Three permanent magnets, 50 mm in diameter and pulling 500 N each, hold a patient table's floating top by gripping this bar, which travels with the top. Each has a floating pole face, which follows the bar, and a coil that releases it. Across the table, measured from its middle plane, the magnets' faces are at 162 mm and a rail carriage begins at 176. Measured up from the saddle plate, the magnets' centres are at 32 mm and the tabletop's underside at 61. The bar spans freely between two end plates 1,876 mm apart, each with M6 screws 13 mm above and below the magnets' centre line. The magnets begin 198 to 318 mm from the head end, and the top travels 1,350 mm past them. Fluids can reach the bar, and its gripping face must stay bare. 80 a year.

The bar must attract a magnet and resist rust without a coat. Ordinary 304 stainless is hardly magnetic and plated mild steel would wear bare, so it is ferritic 430. Bright flat bar, 50 x 12 mm, comes smooth enough to grip, and is sawn to 1,876 mm. It may bow by 1.5 mm a metre, which is 2.8 mm over this length and would touch the rail carriage, so it is then pressed straight to within 1 mm from end to end.

It stands on edge. That offers the magnets a face as tall as they are and leaves 2 mm to the rail carriage. It also keeps the free span straight: under its own 8.7 kg the bar sags about 0.3 mm, where lying flat it would sag 5 mm. Above and below, 4 and 7 mm remain free.

Each end has two M6 threads, 14 mm deep and 26 mm apart, tapped in a jig. Two screws per end also stop the bar from tipping.

The model, in FreeCAD:

```python
"""Brake bar. x runs from the bar's middle, with the head end at -938; y from the table's middle plane; z from the floor, with the saddle plate's top at 771."""

import FreeCAD as App
import Part
from FreeCAD import Vector


def grid(us, vs):
    return [(u, v) for u in us for v in vs]


def pair(size):
    return (-size, size)


def span(middle, half):
    return (middle - half, middle + half)


PITCH = {3: 0.5, 4: 0.7, 5: 0.8, 6: 1, 8: 1.25, 10: 1.5, 12: 1.75}
TAP_DRILL = {3: 2.5, 4: 3.3, 5: 4.2, 6: 5, 8: 6.8, 10: 8.5, 12: 10.2}
GUIDE_20_HEIGHT = 30
SADDLE_Z = (746, 771)
SADDLE_SINK = 4
BRAKE_D = 50
FRAME_X = (1092, 2968)
LEDGE_T = 12
LEDGE_Z = SADDLE_Z[1] - SADDLE_SINK + GUIDE_20_HEIGHT
BAR_Y, BAR_Z = 168, LEDGE_Z + LEDGE_T / 2  # the middle of the bar's section; LEDGE_T is also the bar's thickness
FACING = {"+Z": Vector(0, 0, 1), "-Z": Vector(0, 0, -1), "+X": Vector(1, 0, 0), "-X": Vector(-1, 0, 0), "+Y": Vector(0, 1, 0), "-Y": Vector(0, -1, 0)}


def at(way, level, spots):
    """Places on the face at this level that looks this way; a spot gives the two other coordinates."""
    k = "XYZ".index(way[1])
    return [(Vector(*spot[:k], level, *spot[k:]), FACING[way]) for spot in spots]


def both(axis, level, spots, middle=0):
    """The same places on two faces that look away from each other."""
    return at("-" + axis, middle - level, spots) + at("+" + axis, middle + level, spots)


def raised(places, height):
    return [(point + facing * height, facing) for point, facing in places]


def block(xs, ys, zs):
    return Part.makeBox(xs[1] - xs[0], ys[1] - ys[0], zs[1] - zs[0], Vector(xs[0], ys[0], zs[0]))


def drill(shape, places, diameter, depth):
    return shape.cut([Part.makeCylinder(diameter / 2, depth, point, facing * -1) for point, facing in places])


def blind(shape, places, diameter, depth):
    """Holes that end in the drill's point."""
    shape = drill(shape, places, diameter, depth)
    return shape.cut([Part.makeCone(diameter / 2, 0, 0.3 * diameter, point, facing * -1) for point, facing in raised(places, -depth)])


def tap(shape, places, size, depth):
    """Blind threads, drilled three pitches deeper."""
    shape = blind(shape, places, TAP_DRILL[size], depth + 3 * PITCH[size])
    return drill(shape, places, size, depth)


FRAME_L = FRAME_X[1] - FRAME_X[0]
BAR_SCREWS = grid([BAR_Y], span(BAR_Z, 13))

bar = block(pair(FRAME_L / 2), span(BAR_Y, LEDGE_T / 2), span(BAR_Z, BRAKE_D / 2))
bar = tap(bar, both("X", FRAME_L / 2, BAR_SCREWS), 6, 14)

result = bar
Part.show(result)
```
